Inside a robot's forearm a hollow shaft carries up to 70 N m at 1,620 rpm from a gear wheel to a reducer, 400 a year. From the floor of the wheel's socket (bore 54 mm, 48 deep, hub 63 outside) it runs forward through a 55 x 72 x 8 lip seal at 691 to 699 mm into the reducer's 55 mm hub at 703 to 769, which has a keyway for an 8 x 7 x 28 key and must slide on blind at assembly. Another shaft, 40 mm across, turns inside it at its own speed, the casting round it narrows to 64 mm, and the next part begins at 774 mm.

Precision tube, 60 x 8, needs no boring: its 44 mm bore clears the inner shaft by 2 mm all round. It is sawn to 770 mm and turned to 55 mm, with 0.3 mm left on the front end for grinding. Torsion in the plain tube is only about 3.6 MPa, so the neighbours set the size.

The rear end is ground to 54.04 and shrunk into the wheel. With 0.04 mm of grip the joint gives about 13.5 MPa of pressure and holds some 350 N m at a friction of 0.12, so it needs no key.

The front must slide, so it is ground to 54.95 over 90 mm, with a 3 mm long taper to find the hub. This end is why the stock is 60 mm across. Tube drawn to 55 mm might not clean up: grinding would take only 0.05 mm off the diameter, and drawn tube of this size may come 0.25 mm under it, which would leave raw patches on the hub's seat and the seal's track. The keyseat is 3 mm deep and leaves 2.5 mm of wall under the key. I choose C45 because the seal's lip needs a hard track: the band from 65 to 85 mm behind the front end is hardened, then ground with the rest of that end.

The part in build123d (millimetres):

```python
"""J4 shaft, along z: z = 0 is its front end, in the reducer, and z = 770 its rear end, on the floor of the wheel's socket."""

import math
from collections import namedtuple
from functools import cache
from build123d import *

X, Y, Z = Vector(1, 0, 0), Vector(0, 1, 0), Vector(0, 0, 1)
LEAD_IN = 0.8
SHRINK = 0.04
PITCH = {3: 0.5, 4: 0.7, 5: 0.8, 6: 1, 8: 1.25, 10: 1.5, 12: 1.75, 16: 2, 20: 2.5, 24: 3}
Key = namedtuple("Key", "width height length seat")
TUBE_KEY = Key(8, 7, 28, 3)
SHAFT_SEAL = (55, 72, 8)
J4_TUBE = SHAFT_SEAL[0]
SHAFT_WALL = 5.5  # what is left of 60 x 8 tube, turned to 55; its bore of 44 stays as drawn


def frame(origin, way, across=None):
    """A plane at origin that faces along way."""
    if across is None:
        across = Y if abs(way.X) > 0.9 else X - way * way.X
    return Plane(Vector(origin), x_dir=across, z_dir=way)


def outline(points):
    """A face through (x, y) or (x, y, corner radius)."""
    if sum(a[0] * b[1] - a[1] * b[0] for a, b in zip(points, points[1:] + points[:1])) < 0:
        points = points[::-1]
    flat, turns = [Vector(p[0], p[1]) for p in points], []
    for k, p in enumerate(flat):
        back, ahead = (flat[k - 1] - p).normalized(), (flat[(k + 1) % len(flat)] - p).normalized()
        radius, half = points[k][2] if len(points[k]) > 2 else 0, math.radians(back.get_angle(ahead)) / 2
        run = radius / math.tan(half)
        turns.append((p + back * run, p + (back + ahead).normalized() * (radius / math.sin(half) - radius), p + ahead * run) if radius else (p,))
    edges = []
    for turn, following in zip(turns, turns[1:] + turns[:1]):
        edges += [Edge.make_three_point_arc(*turn)] if len(turn) > 1 else []
        edges.append(Edge.make_line(turn[-1], following[0]))
    return Face(Wire(edges))


def belt(circles):
    """A face wrapped anticlockwise round (x, y, radius); a negative radius is a hollow."""
    runs = []
    for a, b in zip(circles, circles[1:] + circles[:1]):
        angle = math.atan2(b[1] - a[1], b[0] - a[0]) - math.acos((a[2] - b[2]) / math.dist(a[:2], b[:2]))
        out = Vector(math.cos(angle), math.sin(angle))
        runs.append((Vector(*a[:2]) + out * a[2], Vector(*b[:2]) + out * b[2]))
    edges = []
    for (start, end), (following, _) in zip(runs, runs[1:] + runs[:1]):
        edges += [Edge.make_line(start, end), Edge.make_tangent_arc(end, (end - start).normalized(), following)]
    return Face(Wire(edges))


def rounded(width, height, radius, x=0, y=0):
    return outline([(x + i * width / 2, y + j * height / 2, radius) for i, j in ((-1, -1), (1, -1), (1, 1), (-1, 1))])


def prism(plane, face, height, draft=0, edge=0):
    """The face raised from the plane, with draft, and its far edge rounded."""
    if height < 0:
        return prism(Plane(plane.origin, x_dir=plane.x_dir, z_dir=-plane.z_dir), face.mirror(Plane.XZ), -height, draft, edge)
    face = face if face.normal_at().Z > 0 else -face
    solid = Solid.extrude_taper(face, Z * height, draft) if draft else Solid.extrude(face, Z * height)
    if edge:
        solid = solid.fillet(edge, solid.faces().sort_by(Axis.Z)[-1].edges())
    return solid.moved(plane.location)


def spun(plane, points):
    """(r, z) or (r, z, corner radius) revolved about the plane's z."""
    return Solid.revolve(Plane.XZ * outline(points), 360, Axis.Z).moved(plane.location)


Cut = namedtuple("Cut", "kind name points way d depth rough fit", defaults=(0, False))


def slot(name, start, end, way, width, depth):
    """One run of a cutter; start and end lie on the floor."""
    return Cut("slot", name, [Vector(start), Vector(end)], way, width, depth)


def keyseat(d, middle, key):
    reach = (key.length - key.width) / 2
    return slot("keyseat", (d / 2 - key.seat, 0, middle - reach), (d / 2 - key.seat, 0, middle + reach), X, key.width, key.seat)


def tap_drill(m):
    return round(m - PITCH[m] + 0.01, 1) if m < 12 else {12: 10.2, 16: 14, 20: 17.5, 24: 21}[m]


def drill_size(cut):
    return tap_drill(cut.d) if cut.kind == "tap" else round(cut.d - (0.2 if cut.d < 13 else 0.5), 1) if cut.kind == "ream" else cut.d


def drilled_depth(cut):
    return cut.depth + {"tap": 3 * PITCH.get(cut.d, 0), "ream": 0.5}.get(cut.kind, 0)


def point_length(d):
    return d / 2 / math.tan(math.radians(59))


def chips(cut):
    """What one feature takes away."""
    if cut.kind == "slot":
        start, end = cut.points
        return [prism(frame(start, cut.way, (end - start).normalized()), belt([(0, 0, cut.d / 2), ((end - start).length, 0, cut.d / 2)]), cut.depth)]
    low, high = (0, cut.depth) if cut.kind == "face" else (-cut.depth, 1)
    if isinstance(cut.d, tuple):
        return [prism(frame(p, cut.way).offset(low), rounded(*cut.d, 11), high - low) for p in cut.points]
    r, floor = cut.d / 2, [(cut.d / 2, low), (0, low)]
    if cut.kind in ("drill", "tap", "ream"):
        core, end = drill_size(cut), -drilled_depth(cut)
        floor = [(r, low)] + ([] if cut.kind == "drill" else [(core / 2, low), (core / 2, end)]) + [(0, end - point_length(core))]
    mouth = [(r + LEAD_IN, high), (r + LEAD_IN, 0), (r, -LEAD_IN)] if cut.fit else [(r, high)]
    floor = floor[cut.kind == "lead":]
    return [spun(frame(p, cut.way), [(0, high), *mouth, *floor]) for p in cut.points]


def machine(cuts):
    """Takes the features off the part that is being built."""
    for cut in cuts:
        add(chips(cut), mode=Mode.SUBTRACT, clean=False)


def steps(z, *parts):
    """(r, z) points from z on: (d, to) is a cylinder, (d, d at its end, to) a cone."""
    points = []
    for *ds, to in parts:
        points += [p for p in ((ds[0] / 2, z), (ds[-1] / 2, to)) if p not in points[-1:]]
        z = to
    return points


Shaft = namedtuple("Shaft", "d front rear ground socket")
J4_SHAFT = Shaft(J4_TUBE, -1052, -282, 90, 48)
SHAFT_KEY_AT, GROUND_OFF, SHAFT_LEAD_IN = 19, 0.05, (0.45, 3)


def tube(d, wall, length):
    with BuildPart() as part:
        with BuildSketch():
            Circle(d / 2)
            Circle(d / 2 - wall, mode=Mode.SUBTRACT)
        extrude(amount=length)
    return part.part


def socket_d(shaft):
    return shaft.d - 1


def ground_ends(shaft):
    """(r, z) of the front end, which slides into a keyed hub behind a lead-in, and of the rear end, on which its wheel is shrunk."""
    front, rear, length = shaft.d - GROUND_OFF, socket_d(shaft) + SHRINK, shaft.rear - shaft.front
    return steps(0, (front - 2 * SHAFT_LEAD_IN[0], front, SHAFT_LEAD_IN[1]), (front, shaft.ground)), steps(length - shaft.socket - 4, (rear, length))


def drive_tube(shaft):
    with BuildPart() as part:
        add(tube(shaft.d, SHAFT_WALL, shaft.rear - shaft.front))
        add([spun(Plane.XY, [*end, (shaft.d, end[-1][1]), (shaft.d, end[0][1])]) for end in ground_ends(shaft)], mode=Mode.SUBTRACT)
        machine([keyseat(shaft.d, SHAFT_KEY_AT, TUBE_KEY)])
    return part.part


@cache
def make_j4_shaft():
    return drive_tube(J4_SHAFT)


result = make_j4_shaft()
```
